Design the standing beam of a server rail. It carries the slide on one face, and a second channel telescopes in it to suit the rack's depth. Lengths run rearward from the rail's front face, heights from mid-height.

- Front bracket: its sides end at 32.5 mm. Its tongue lies under the beam's web, with 3.1 mm holes 9 mm above and below, at 40 and 57 mm.
- Rear bracket: comes forward to 561 mm at the shortest setting and should stop on the beam there.
- Inner channel: 40.2 mm high, 7.6 mm deep, captive but free to slide.
- Slide: passes 0.1 mm over the web. Three 5 mm studs with 8 mm heads at 85, 235 and 540 mm, and a 4 mm spring post at 105 mm, all run 12 mm forward from there; the first stud ends the run both ways.
- The spring's other post, with a 3 mm tail, stands at 170 mm.

The front stud presses down with 250 N. The rack unit is 44.45 mm high. We need 200,000 a year.

A constant section 528 mm long, 200,000 times a year, is a roll-forming job. I use 1.5 mm S355, pierced flat in the coil, then rolled, countersunk and zinc plated.

The section is a C, 43.6 mm high and 11 mm deep, with lips that turn 5.2 mm inward. Inside it measures 40.6 by 8 mm, which gives the second channel 0.2 mm all round while the lips keep it captive.

The three stud slots are 5.3 mm wide and 17 mm long, so a 5 mm stud runs exactly 12 mm and its 8 mm head cannot pull through. The front stud's 250 N bears on 5 × 1.5 mm: 33 MPa. The spring post's slot is 5 mm wide, so that it stays free of the post and the studs do the guiding.

With the slide only 0.1 mm above, nothing may stand proud of the web. The four bracket holes and the spring post's hole are therefore countersunk, leaving a 0.5 mm land for the upset tails.

The model, in OpenSCAD:

```openscad
/*
Fixed channel, drawn lying with its web flat and the slide's side on top (+z).
In the rack -x is up, from mid-height; y runs rearward from the rail's front face.
*/

$fn = 96;

HALF_U = 21.8;
FRONT_POST = 6.2;
POST_SPAN = 630;
REAR_END = 2 * FRONT_POST + POST_SPAN;
SHORTER = 10;
PLATE = 1.5;
PLATE_R = 1.2;
CORNER = PLATE + PLATE_R;
LIP = 2.5;
REAR_WEB_END = 71.4;
FIXED_Z = 13.5;
FIXED_DEEP = 11;
FIXED_Y = [33, REAR_END - REAR_WEB_END - SHORTER];
FRONT_RIVETS = [for (x = [-9, 9], y = [40, 57]) [x, y]];
STUDS = [for (y = [85, 235, 540]) [0, y]];
STUD_D = 5;
FLOAT = 12;
SLIDE_POST = [0, 105];
CHANNEL_POST = [0, 170];
POST_D = 4;
HOLE = 3.1;
LAND = 0.5;

TOP = FIXED_Z + PLATE;
MIDDLE = TOP - FIXED_DEEP / 2;
LENGTH = FIXED_Y[1] - FIXED_Y[0];

eps = 0.01;

module rounded_rect(width, height, r) {
    offset(r = r)
        square([width - 2 * r, height - 2 * r], center = true);
}

// Folded channel, open below between its lips
module channel() {
    opening = 2 * (HALF_U - CORNER - LIP);

    translate([0, FIXED_Y[1], MIDDLE])
        rotate([90, 0, 0])
            linear_extrude(LENGTH)
                difference() {
                    rounded_rect(2 * HALF_U, FIXED_DEEP, CORNER);
                    rounded_rect(2 * (HALF_U - PLATE), FIXED_DEEP - 2 * PLATE, PLATE_R);
                    translate([-opening / 2, -FIXED_DEEP / 2 - eps])
                        square([opening, FIXED_DEEP / 2 + eps]);
                }
}

// Slot through the web, along y, centred on the origin
module slot(length, d) {
    translate([0, 0, FIXED_Z - eps])
        linear_extrude(PLATE + 2 * eps)
            hull()
                for (side = [-1, 1])
                    translate([0, side * (length - d) / 2])
                        circle(d = d);
}

// Rounded window through both sides
module window() {
    translate([0, FIXED_Y[0] + 10, MIDDLE])
        rotate([90, 0, 90])
            linear_extrude(2 * HALF_U + 2 * eps, center = true)
                rounded_rect(8, 2.2, 0.5);
}

module countersunk_hole() {
    sink = PLATE - LAND;

    translate([0, 0, FIXED_Z - eps])
        cylinder(h = PLATE + 2 * eps, d = HOLE);
    translate([0, 0, TOP - sink])
        cylinder(h = sink + eps, r1 = HOLE / 2, r2 = HOLE / 2 + sink + eps);
}

difference() {
    channel();

    // Slots for the studs and the slide post
    for (p = STUDS)
        translate([p[0], p[1] - FLOAT / 2, 0])
            slot(FLOAT + STUD_D, STUD_D + 0.3);
    translate([SLIDE_POST[0], SLIDE_POST[1] - FLOAT / 2, 0])
        slot(FLOAT + POST_D + 1, POST_D + 1);

    window();

    // Countersunk rivet holes
    for (p = concat(FRONT_RIVETS, [CHANNEL_POST]))
        translate([p[0], p[1], 0])
            countersunk_hole();
}
```
